We need the rear panel of a robot base, 1,000 a year, for dry indoor use. Datum: x = 0 on the centre line, y = 0 at the mounting face, seen from outside. The base has a flat face 143 mm wide from y = 10 to 331, round a 108 × 284 opening, with M4 threads at x = ±62, y = 19, 109, 212, 321.

The panel carries:
- main connector at (0, 152), body 62 × 33, M4 screws at ±41.5, ±16 from its centre
- D-subs at (28, 109) and (28, 76), openings 28 × 11 and 19.7 × 11, M3 screws 33.3 and 25 apart
- M12 air unions at (−18, 46), (−42, 60); M10 at (−18, 76), (−42, 90)
- inside, a circuit board at (−12, 204), M3 screws at ±35.5, ±21.5
- an M4 earth stud at (44, 233)

Hands touch its outer edge.

Everything here is a hole in a flat sheet, so I laser cut it from 2 mm DC01; 1,000 a year doesn't justify a punch tool for this many openings. The outline is 140 × 318 mm with 4 mm corners, which leaves 1.5 mm of the base's face showing at each side. Its outer edge gets a 0.4 mm chamfer because hands meet it.

The main connector's body goes through a 65 × 35 opening. Its four screws get 5.4 mm holes for clinch nuts, since nobody can hold a loose nut behind a wired panel. The board's four holes are 4.2 mm, for clinched standoffs. The earth stud is threaded straight into the sheet: 2 mm is nearly three turns of M4, and a nut behind can lock it. Holes for the air unions are 0.5 mm over their threads, and the eight fixing holes are 4.5 mm.

The part in CadQuery (millimetres):

```python
"""Connector plate."""

import cadquery as cq

EDGE_BREAK = 0.4  # on cut edges that a hand meets
BOX_BOTTOM = 9
BOX_TOP = 332
BOX_Y = 72
SHEET = 2
CLEAR = {3: 3.4, 4: 4.5, 5: 5.5, 6: 6.6, 8: 9, 10: 11}
CLINCH = {3: (4.2, 6.3, 1.5), 4: (5.4, 7.9, 2)}  # self-clinching nuts: shank, body, height
INLET_Z = 152
AIR_REAR = [(6, 18, 46), (6, 42, 60), (4, 18, 76), (4, 42, 90)]  # tube, -x, y
DSUB_REAR = [(15, -28, 109), (9, -28, 76)]  # pins, -x, y
DSUB = {15: (27.6, 33.3), 9: (19.3, 25)}  # IEC 60807 shell and screw spacing
AIR_THREAD = {6: 12, 4: 10}
DC_BOARD, DC_BOARD_AT = (80, 52), (-12, 204)


def corners(x, y, at=(0, 0)):
    return [(at[0] + a * x, at[1] + b * y) for a, b in ((1, 1), (-1, 1), (-1, -1), (1, -1))]


def rounded(length, width, r, x=0, y=0):
    """A block of the sheet's thickness with rounded corners."""
    return (
        cq.Workplane("XY")
        .box(length, width, SHEET, centered=(True, True, False))
        .edges("|Z")
        .fillet(r)
        .translate((x, y, 0))
    )


REAR_BOLTS = [(y, z) for z in (19, 109, 212, 321) for y in (-62, 62)]
INLET_BOLTS = corners(41.5, 16, (0, INLET_Z))  # size 10B bulkhead housing
EARTH_BOLT = [(44, 233)]
DSUB_BOLTS = [(-y + s * DSUB[pins][1] / 2, z) for pins, y, z in DSUB_REAR for s in (1, -1)]
DC_BOLTS = corners(DC_BOARD[0] / 2 - 4.5, DC_BOARD[1] / 2 - 4.5, DC_BOARD_AT)

plate = (
    rounded(2 * BOX_Y - 4, BOX_TOP - BOX_BOTTOM - 5, 4, y=(BOX_TOP + BOX_BOTTOM) / 2)
    .faces(">Z")
    .edges()
    .chamfer(EDGE_BREAK)
)

plate = plate.cut(rounded(65, 35, 3, y=INLET_Z))
for pins, y, z in DSUB_REAR:
    plate = plate.cut(rounded(DSUB[pins][0] + 0.4, 11, 2, -y, z))

plate = (
    plate.faces(">Z")
    .workplane(origin=(0, 0, SHEET))
    .pushPoints(REAR_BOLTS)
    .hole(CLEAR[4])
    .pushPoints(INLET_BOLTS)
    .hole(CLINCH[4][0])
    .pushPoints(EARTH_BOLT)
    .hole(4)
    .pushPoints(DSUB_BOLTS)
    .hole(3.2)
    .pushPoints(DC_BOLTS)
    .hole(CLINCH[3][0])
)
for d, y, z in AIR_REAR:
    plate = plate.pushPoints([(-y, z)]).hole(AIR_THREAD[d] + 0.5)

result = plate
```
